Job: take a trailer's 30 mm pin at the back of a small tractor, and tie the foot of the lift hitch together. The pin stands 221 mm behind the hitch plate's rear face, on the middle line. It pulls with up to 17 kN, and 3 kN rests on it.

The hitch around it is a steel weldment. From that rear face and your part's underside: two cheeks have their inner faces at ±245.5. Four lugs, each 15.9 thick, stand on your top face, starting at ±128 and ±176 from the middle and running 91 mm back.

Between lugs and cheeks the lower links move up and down. They occupy 213 to 232 each side, and their round ends of 48 mm radius turn about an axis 51 behind the plate and 55 up. They mustn't touch.

Mud, stones, paint. 150 a year.

A single flat plate does both jobs, so it is laser-cut from 19.05 mm S355, which welds to the hitch without trouble.

The links shape the sides. The plate is 396 wide, enough to stand under all four lugs, whose outer faces are at 192. Only a strip 12 to 15 mm deep along the hitch plate goes on to the cheeks at 245.5. The links' round ends pass that strip with about 3.5 mm to spare. A full-width plate would block them.

Behind the lugs the plate narrows to a tongue about 90 wide, with a 33 mm hole for the pin. A 17 kN pull on (90 − 33) × 19 mm is 16 MPa. The 3 kN resting on the pin bends the neck 60 mm ahead of it: 180 Nm on 5,960 mm³, or 30 MPa. The inner corners at the neck have a 30 mm radius, and the tip is rounded to 38.

The model, in CadQuery:

```python
"""Drawbar.

y runs to the rear from the tractor's front axle, so the hitch plate's rear face is at y = 1699.05; x = 0 is the middle line and z = 0 the underside.
"""

import cadquery as cq

T19 = 19.05
WHEELBASE = 1550
CASE_Y = 130
HITCH_Y = WHEELBASE + CASE_Y
HITCH_X = 245.5


def both_ways(*half):
    """The corners of an outline's right half, and their mirror images."""
    return [*half, *((-x, y) for x, y in half[::-1])]


HITCH_FACE = HITCH_Y + T19

outline = both_ways((HITCH_X, HITCH_FACE), (HITCH_X, 1711), (198, 1714), (198, 1800), (50, 1850), (42, 1960))
result = cq.Workplane("XY").polyline(outline).close().extrude(T19)

# Each pair of corners has its own radius.
for y, r in ((1714, 6), (1800, 10), (1850, 30), (1960, 38)):
    pair = cq.selectors.BoxSelector((-HITCH_X, y - 1, 0), (HITCH_X, y + 1, T19))
    result = result.edges("|Z").edges(pair).fillet(r)

result = result.faces(">Z").workplane(origin=(0, 1920, T19)).hole(33)
```
